A robot's screen stands on two steel feet above its plastic tray, and the load must reach the metal plate below without squeezing the plastic. Four supports share it, on a pattern of 72 x 92 mm. From the plate's top, the tray's upper face is at 130 mm; it is 3 mm thick there, with 12.5 mm holes. A rubber washer, 20 x 12 x 3 mm, seals each hole from below and should be squeezed to 2.3. M6 screws reach 12 mm into the support from each end. The worst load is a sideways push of 88 N on the screen, 431 mm above the tray. Spilt drinks stand on the tray. We need 1,200 a year.

Steel has to rest on metal, so the support passes through the tray: a turned 6061-T6 pillar with a spigot. It is 130.2 mm long in all, so the screen's foot lies 0.2 mm above the plastic. The spigot, 12 mm across and 5.5 long, leaves a shoulder for the washer. Take off 0.2 and the 3 mm wall, and 2.3 mm remain for the rubber, as asked.

The body is 20 mm across, the washer's size. At the spigot's root the push gives 88 × 0.436 / 4 = 9.6 N m. With an M6 bore its section modulus is 159 mm³, so that is 60 MPa. At the plate it is 88 × 0.561 / 4 = 12.3 N m, which the wide foot turns into 1.3 kN in the lower screw. The upper screw is loaded harder: 88 × 0.431 / 4 = 9.5 N m on the spigot's end face, 11 mm across inside its chamfer, makes 1.7 kN.

Both threads are 14 mm deep, so a 12 mm screw end can't bottom.

The part in OpenSCAD (millimetres):

```openscad
// Neck pillar. The tray's top rests on a sealing washer on its shoulder; one of the screen's steel feet is screwed to its spigot.

$fn = 96;
eps = 0.01;

WALL = 3;  // of the tray
PLINTH_Z = 924;
PITCH = 1;  // of the M6 thread
TRAY_PLATE_Z = 786;
TRAY_PLATE_T = 8;
PILLAR_SPIGOT = 12;
NECK_PILLAR_D = 20;
PILLAR_SEAL_GAP = 2.3;

TRAY_PLATE_TOP = TRAY_PLATE_Z + TRAY_PLATE_T;
PILLAR_TAP = 14;
NECK_Z = PLINTH_Z + 0.2;
SPIGOT_L = NECK_Z - PLINTH_Z + WALL + PILLAR_SEAL_GAP;
d = NECK_PILLAR_D;
length = NECK_Z - TRAY_PLATE_TOP;
thread = 6;

r = PILLAR_SPIGOT / 2;
foot = length - SPIGOT_L;

// A blind tapped hole, with the drilled room and the drill's point beyond it.
module tapped(d, depth) {
    core = (d - PITCH) / 2;
    end = depth + 3 * PITCH;
    rotate_extrude()
        polygon([
            [0, -eps], [d / 2, -eps], [d / 2, depth],
            [core, depth], [core, end], [0, end + core / tan(59)]
        ]);
}

difference() {
    rotate_extrude()
        polygon([
            [0, 0], [d / 2 - 0.5, 0], [d / 2, 0.5],
            [d / 2, foot - 0.5], [d / 2 - 0.5, foot],
            [r, foot], [r, length - 0.5], [r - 0.5, length],
            [0, length]
        ]);
    tapped(thread, PILLAR_TAP);
    translate([0, 0, length])
        mirror([0, 0, 1])
            tapped(thread, PILLAR_TAP);
}
```
